One of two walls, at y = ±35, between which a drone's steered nose strut turns. 400 a year.
- Datum: x from the nose, z from the ground. Frames: rear face of the front one at x = 209, front face of the rear one at 348, both 3 mm. Floor top at z = 227; deck underside rising from 323 to 331.
- The steering axis starts at (180, 43) and leans back 17 degrees. Bearing plates cross it, with ends 28 wide: 202 to 214 mm up the axis, and 270 to 276.
- The steering servo's cradle has ends 40 x 5, centred 50.5 behind the axis, 244.6 to 249.6 up.
- A 3 mm cross pin, 223 up the axis, must be driven out sideways.
- Leads lie on a removable hatch below and cross at x = 314 to 328. The servo's lead passes near (333, 285).
- Hard landing, per wall: 320 N up along the axis, 350 N forward at the lower bearing, 250 N back at the upper.

The wall has to hold two bearings in line at an odd angle, and slots cut by laser in one flat sheet do that without a jig. I use 3 mm birch plywood.

The bearing plates pass through it in two slots, for 12 mm of plate below and 6 mm above. The upward 320 N presses on an edge of 28 x 3 mm, about 4 MPa. At the end of the upper slot, 250 N bears on 6 x 3 mm: 14 MPa, which the glue line helps to spread.

Two tabs at each end, 20 mm high, go through the frames. They are 25 mm apart, so that they resist the strut's tipping. The worst place is the front pair. The three loads add up to 335 N straight up, about 14 mm ahead of the front frame, so these two tabs take about 370 N. On their top edges alone, 3 x 3 mm each, that is 20.5 MPa. They need their glue: the four flanks, 20 x 3 mm each, would carry it all at 1.5 MPa.

A 10 mm hole lines up with the cross pin once the gear is turned sideways. The window, 49 x 40 mm, lets the servo's lead through. The leads below get a notch that is open at the bottom and 7 mm high. With a closed hole, the hatch could not drop away with its wiring.

The part in CadQuery (millimetres):

```python
"""Gear cheek, drawn about y = 0; one stands at y = 35 and one at y = -35."""

import math
import cadquery as cq

PLY = 3
THICK_PLY = 6
DECK_WALL = 3
FOAM_SKIN = 3
PLAY = 0.1  # on each side of a tab, sleeve or insert, for the glue
NOSE_Z = 263
NOSE_R = 16
CROWN = [(NOSE_R, 90, 38), (130, 38, 18), (500, 18, 9), (1550, 9, 2), (1650, 2, -4.5), (6000, -4.5, -8.5)]  # radius, slope from, slope to
BELLY_Z = 221
BELOW_BELLY = 180
FRAME_X = [206, 348]  # front faces
WINDOW_R = 7
TAB = 20
CHEEK_TAB_Z, CHEEK_WINDOW, LEAD_NOTCH = [245, 290], (290, 339, 279, 319), (314, 328, 234)
ARM_T = 3
ARM_MID = 16.1
ARM_BOSS = 1
BALL_W = 6
BALL_Z = ARM_MID + ARM_T / 2 + ARM_BOSS + BALL_W / 2
NOSE_X = 180
NOSE_D = 86
RAKE = 17
STRUT = cq.Plane(
    origin=(NOSE_X, 0, NOSE_D / 2),
    xDir=(math.cos(math.radians(RAKE)), 0, -math.sin(math.radians(RAKE))),
    normal=(0, -1, 0),
)  # y runs up the steering axis from the axle
SEAT_PLATE_Z = [202, 208, 270]
SEAT_L = 14
SEAT_FLANGE = (24, 2)
SEAT_Z = SEAT_PLATE_Z[::2]
BUSH_FLANGE = (20, 1)
TILLER_T = 5
TILLER_PIN_Z = 8
TILLER_Z = SEAT_Z[0] + SEAT_L - SEAT_FLANGE[1] + BUSH_FLANGE[1]
STEER_SERVO_Z = TILLER_Z + TILLER_T + BALL_W / 2 + BALL_Z
CRADLE_X, CRADLE_T = (22, 79), 5  # the steering servo's, behind the shaft


def rect(x0, x1, y0, y1, plane="XZ"):
    return (
        cq.Workplane(plane)
        .center((x0 + x1) / 2, (y0 + y1) / 2)
        .rect(x1 - x0, y1 - y0)
        .extrude(PLY / 2, both=True)
    )


def slot(x0, x1, y0, y1):
    """The opening for a tab of that size, in the strut's frame."""
    return rect(x0 - PLAY, x1 + PLAY, y0 - PLAY, y1 + PLAY, STRUT)


def under_deck(inset):
    """All that lies so far under the deck's surface."""
    normal = lambda a: cq.Vector(-math.sin(math.radians(a)), math.cos(math.radians(a)))
    point = cq.Vector(0, NOSE_Z)
    profile = cq.Workplane("XZ").moveTo(inset, NOSE_Z)
    for r, start, end in CROWN:
        centre = point - normal(start) * r
        point = centre + normal(end) * r
        middle = centre + normal((start + end) / 2) * (r - inset)
        last = centre + normal(end) * (r - inset)
        profile = profile.threePointArc((middle.x, middle.y), (last.x, last.y))
    return (
        profile.lineTo(last.x, BELOW_BELLY)
        .lineTo(inset, BELOW_BELLY)
        .close()
        .extrude(PLY / 2, both=True)
    )


cheek = under_deck(DECK_WALL).intersect(
    rect(FRAME_X[0] + PLY, FRAME_X[1], BELLY_Z + FOAM_SKIN + PLY, 400)
)
for z in CHEEK_TAB_Z:
    cheek = cheek.union(rect(FRAME_X[0], FRAME_X[1] + PLY, z, z + TAB))

cheek = cheek.cut(rect(*CHEEK_WINDOW).edges("|Y").fillet(WINDOW_R))
# open below, so that the hatch drops out with its leads
cheek = cheek.cut(rect(*LEAD_NOTCH[:2], BELLY_Z, LEAD_NOTCH[2]).edges("|Y").fillet(3))

for z in SEAT_PLATE_Z:
    cheek = cheek.cut(slot(-TAB / 2 - 4, TAB / 2 + 4, z, z + THICK_PLY))
cheek = cheek.cut(
    slot(sum(CRADLE_X) / 2 - TAB, sum(CRADLE_X) / 2 + TAB, STEER_SERVO_Z, STEER_SERVO_Z + CRADLE_T)
)
# the cross pin is driven out here, with the link off and the leg turned across
cheek = cheek.cut(
    cq.Workplane(STRUT)
    .center(0, TILLER_Z + TILLER_PIN_Z)
    .circle(10 / 2)
    .extrude(PLY / 2, both=True)
)

result = cheek
```
